Please design the end stop that is fixed to the upper arm at a robot's elbow joint.

It stands in a milled track in an aluminium web, with 9.5 mm of metal left under it. The track runs from 35 to 51.5 mm radius about the joint axis, and a turning flange passes 13.5 mm above its floor. From the flange a round body of 37 mm radius reaches down to 5.5 mm above that floor, and turns with it. The web's back is open to a screwdriver.

On the flange rides a steel arc of 22°, from 37.7 to 47.2 mm radius, with a 14° rubber buffer on either end. The joint travels 285°. The buffers should meet your part 1.5° past each end of that. Peak drive torque is 96 N m, and the stop has to keep its place under it. Yearly quantity 1,000.

Only 360 − 285 − 3 − 22 − 28 = 22° is left for this stop. At 42.5 mm radius that is a chord of 16 mm, and the push there is 96/0.0425 = 2.3 kN.

I want two 5 mm dowels for the force and one M4 screw to hold the piece down. In a row the three holes would use 14 of the 16 mm and leave walls of about 0.6 mm. So the lug reaches outward to 51 mm, almost to the track's wall, and the holes form a triangle: the screw at 41.4 mm, the dowels outside it at 45.7 mm, 9 mm apart. The thinnest wall is then about 1.5 mm.

The screw comes from behind the web, so nothing stands above the 12 mm thickness, which clears the flange by 1.5 mm.

Tempered 42CrMo4 plate suits the blows and the thin walls. The outline is laser-cut. Thread and dowel holes follow on the mill in one set-up.

CAD program (build123d, mm):

```python
"""J3 stop lug."""

import math
from collections import namedtuple
from build123d import *

RANGES = ((-170, 170), (-100, 135), (-209, 76), (-190, 190), (-120, 120), (-360, 360))
WALL = 5
LEAD = 0.4  # lead-in chamfers and broken edges
SEAT = 0.02
FREE = 0.2
PITCH = {2.5: 0.45, 3: 0.5, 4: 0.7, 5: 0.8, 6: 1, 8: 1.25, 12: 1}
CLEAR = {2.5: 2.9, 3: 3.4, 4: 4.5, 5: 5.5}
HEAD = {2.5: 4.5, 3: 5.5, 4: 7, 5: 8.5, 6: 10}  # ISO 4762
MARK = (2, 1)  # diameter and depth of the two dots that stand side by side when a joint is at zero
Unit = namedtuple("Unit", "od flange pcd screw body depth out_z in_z bore shaft out_d out_pcd out_count out_start out_screw in_d in_pcd web pipe pipe_bore bush")
UNIT_25 = Unit(115, 9, 102, 4, 90, 27.5, 21, -33.5, 29, 35, 76, 57, 12, 0, 4, 42, 35.5, 7, 20, 19, 42)
UNIT_20 = Unit(95, 7, 84, 3, 74, 25.5, 19, -31.5, 21, 26, 62, 46, 8, 22.5, 4, 35, 29, 7, 16, 15, 32)
STOP_T = 12
STOP_PIN = 5
STOP_MARGIN = 1.5
J1_RING_R = (69, 79.6)
J1_BLOCK_SPAN = 28
NOSE_GAP = 1.3


def oblong(w, h, r, inset=0):
    with BuildSketch() as outline:
        RectangleRounded(w - 2 * inset, h - 2 * inset, max(r - inset, 1))
    return outline.face()


def rod(d, plane, low, high):
    return Solid.make_cylinder(d / 2, high - low, plane.offset(low))


def slab(x, y, z):
    """A block between two values on each axis."""
    return Solid.make_box(*(abs(b - a) for a, b in (x, y, z)), Plane((min(x), min(y), min(z))))


Holes = namedtuple("Holes", "plane points d depth kind through", defaults=("drill", True))  # kind: drill, ream, tap or sink
Bore = namedtuple("Bore", "plane d top floor cored island fit", defaults=(0, 0, False))  # cored: the hole that is there already
Pocket = namedtuple("Pocket", "plane w h r top")  # its floor is the plane
BackFace = namedtuple("BackFace", "plane d hole level")  # a seat behind a wall, cut through the hole
Ledge = namedtuple("Ledge", "plane d level entry")  # a seat behind an edge; the side cutter comes in from that far along the plane's y


def tapped(plane, points, d, depth, through=False):
    return Holes(plane, points, d, depth, "tap", through)


def counterbored(plane, points, screw):
    """Room for cap screws' heads under a face."""
    return Holes(plane, points, HEAD[screw] + 0.5, screw + FREE, "sink", False)


def spun(points, plane=Plane.XY):
    """A solid of revolution from (radius, height) corners."""
    return plane * Solid.revolve(Face(Wire.make_polygon([(r, 0, z) for r, z in points])), 360, Axis.Z)


def point_angle(holes):
    return 180 if holes.kind == "sink" else 118 if holes.d == MARK[0] else 140


def point_length(d, angle):
    return d / 2 / math.tan(math.radians(angle / 2))


def cutters(feature):
    f = feature
    if isinstance(f, Pocket):
        return [f.plane * Solid.extrude(oblong(f.w, f.h, f.r), (0, 0, f.top))]
    if isinstance(f, (BackFace, Ledge)):
        return [rod(f.d, f.plane, f.level - WALL, f.level)]
    r = f.d / 2
    if isinstance(f, Bore):
        mouth = [(r, f.top - LEAD), (r + LEAD, f.top)] if f.fit else [(r, f.top)]
        return [spun([(f.island / 2, f.top), (f.island / 2, f.floor), (r, f.floor), *mouth], f.plane)]
    end = [(0, -f.depth)]
    if f.kind != "sink" and not f.through:
        core, deep = ((f.d - PITCH[f.d]) / 2, f.depth + 3 * PITCH[f.d]) if f.kind == "tap" else (round(f.d - 0.2, 1) / 2, f.depth + 1) if f.kind == "ream" else (r, f.depth)
        end = [*([(core, -f.depth), (core, -deep)] if core < r else []), (0, -deep - point_length(2 * core, point_angle(f)))]
    hole = spun([(0, 0), (r, 0), (r, -f.depth), *end])
    return [f.plane * Pos(*p) * hole for p in f.points]


def machine(features):
    """Takes the features out of the part that is being built."""
    for feature in features.values():
        add(cutters(feature), mode=Mode.SUBTRACT, clean=False)


def up(z):
    return Plane.XY.offset(z)


Sector = namedtuple("Sector", "radii span screws pins nose", defaults=({}, (), None))  # nose: radius of its tip, and its span
Stop = namedtuple("Stop", "arc arc_at lug lug_at buffer screw_at")  # screw_at: angle of the flange screw that also holds the arc
J1_TURN = -120  # of the J1 drive in the shoulder


def free_angle(travel):
    """What the travel and its margins leave of a turn."""
    return 360 - (travel[1] - travel[0]) - 2 * STOP_MARGIN


def flange_arc(unit, span, screw, pins):
    """Its dowels pass on through the flanges of reducer and motor into the casting, and clock the drive."""
    spot = [polar(unit.pcd / 2, screw)]
    screws = {"screw": Holes(up(STOP_T), spot, CLEAR[unit.screw], STOP_T), "head": counterbored(up(STOP_T), spot, unit.screw)}
    return Sector((unit.body / 2 + 0.7, unit.od / 2 - 0.3), span, screws, [polar(unit.pcd / 2 + 1, a) for a in pins])


def arm_stop(unit, travel, sense, screw_at, arc_span, buffer_span, screw, pins):
    """Arc, buffers and lug share one track. Screw and pins are angles from the middle of the arc; the lug has them in proportion."""
    arc, middle = flange_arc(unit, arc_span, screw, pins), screw_at - screw
    r, span = sum(arc.radii) / 2, free_angle(travel) - arc_span - 2 * buffer_span
    spots = [polar(r, a * span / arc_span) for a in (screw, *pins)]
    lug = Sector(arc.radii, span, {"screw": tapped(up(STOP_T), spots[:1], 4, STOP_T, True)}, spots[1:])
    return Stop(arc, middle, lug, 180 - middle + sense * sum(travel) / 2, Sector(arc.radii, buffer_span), screw_at)


def twin_pinned(stop, outer_r, screw_r, pin_r, pin_angle):
    """A lug too short for two dowels in a row with its screw reaches out to the wall, and has them outside the screw."""
    screw = stop.lug.screws["screw"]._replace(points=[polar(screw_r, 0)])
    return stop._replace(lug=Sector((stop.lug.radii[0], outer_r), stop.lug.span, {"screw": screw}, [polar(pin_r, a) for a in (-pin_angle, pin_angle)]))


def base_stop(like):
    """J1's travel leaves no room for buffers beside the noses. Its lug is an open ring that slides in the well, with a buffer between each end and a fixed block."""
    nose, buffer = free_angle(RANGES[0]) / 2, Sector((J1_RING_R[0], J1_RING_R[1] - LEAD), 26)
    lug = Sector(J1_RING_R, 360 - J1_BLOCK_SPAN - 2 * buffer.span, nose=(like.arc.radii[1] + NOSE_GAP, nose))
    return like._replace(arc=like.arc._replace(nose=(J1_RING_R[0] - NOSE_GAP, nose)), lug=lug, lug_at=180 - like.arc_at - J1_TURN, buffer=buffer)


J2_STOP = arm_stop(UNIT_25, RANGES[1], 1, screw_at=30, arc_span=42, buffer_span=22, screw=0, pins=(-15, 15))
J3_STOP = twin_pinned(arm_stop(UNIT_20, RANGES[2], -1, screw_at=150, arc_span=22, buffer_span=14, screw=-5, pins=(5.5,)), outer_r=51, screw_r=41.4, pin_r=45.7, pin_angle=5.6)
STOPS = {"J1": base_stop(J2_STOP), "J2": J2_STOP, "J3": J3_STOP}
BEND_K = 0.38


def allowance(t):
    """Length of a square bend whose inner radius is the thickness."""
    return math.pi / 2 * (1 + BEND_K) * t


def folded(blank, t, folds=(), cuts={}):
    with BuildPart() as sheet:
        extrude(blank, t, dir=(0, 0, 1))
        for fold in folds:
            along = (Vector(fold.end) - Vector(fold.start)).normalized()
            outward, width = Vector(-along.Y, along.X), math.dist(fold.start, fold.end)
            root = Plane(Vector(fold.end) - outward * allowance(t) / 2, x_dir=outward, z_dir=(0, 0, 1))
            hinge = Axis(root.from_local_coords((0, 0, 2 * t if fold.angle > 0 else -t)), along * math.copysign(1, fold.angle))
            flange = sheet.part & (root * slab((allowance(t), 200), (-fold.overhang, width + fold.overhang), (-1, t + 1)))
            add(root * slab((0, 200), (-fold.overhang, width + fold.overhang), (-1, t + 1)), mode=Mode.SUBTRACT)
            revolve(root * Face(Wire.make_polygon([(0, 0, 0), (0, width, 0), (0, width, t), (0, 0, t)])), hinge, abs(fold.angle))
            add(flange.translate(-outward * allowance(t)).rotate(hinge, abs(fold.angle)))
        machine(cuts)
    return sheet.part


def ring_sector(radii, span):
    with BuildSketch() as outline:
        with BuildLine():
            for r in radii:
                CenterArc((0, 0), r, -span / 2, span)
            for angle in (-span / 2, span / 2):
                Line(*(polar(r, angle) for r in radii))
        make_face()
    face = outline.face()
    return face if face.normal_at().Z > 0 else -face


def stop_plate(sector):
    with BuildSketch() as blank:
        add(ring_sector(sector.radii, sector.span))
        if sector.nose:
            tip, span = sector.nose
            root = min(sector.radii, key=lambda r: abs(r - tip))
            add(ring_sector((sum(sector.radii) / 2, tip), span))
            fillet(blank.vertices().sort_by_distance((root, 0, 0))[:2], 1)
    return blank.sketch, STOP_T, [], {**sector.screws, **({"dowels": Holes(up(STOP_T), sector.pins, STOP_PIN + SEAT, STOP_T, "ream")} if sector.pins else {})}


result = folded(*stop_plate(STOPS['J3'].lug))
```
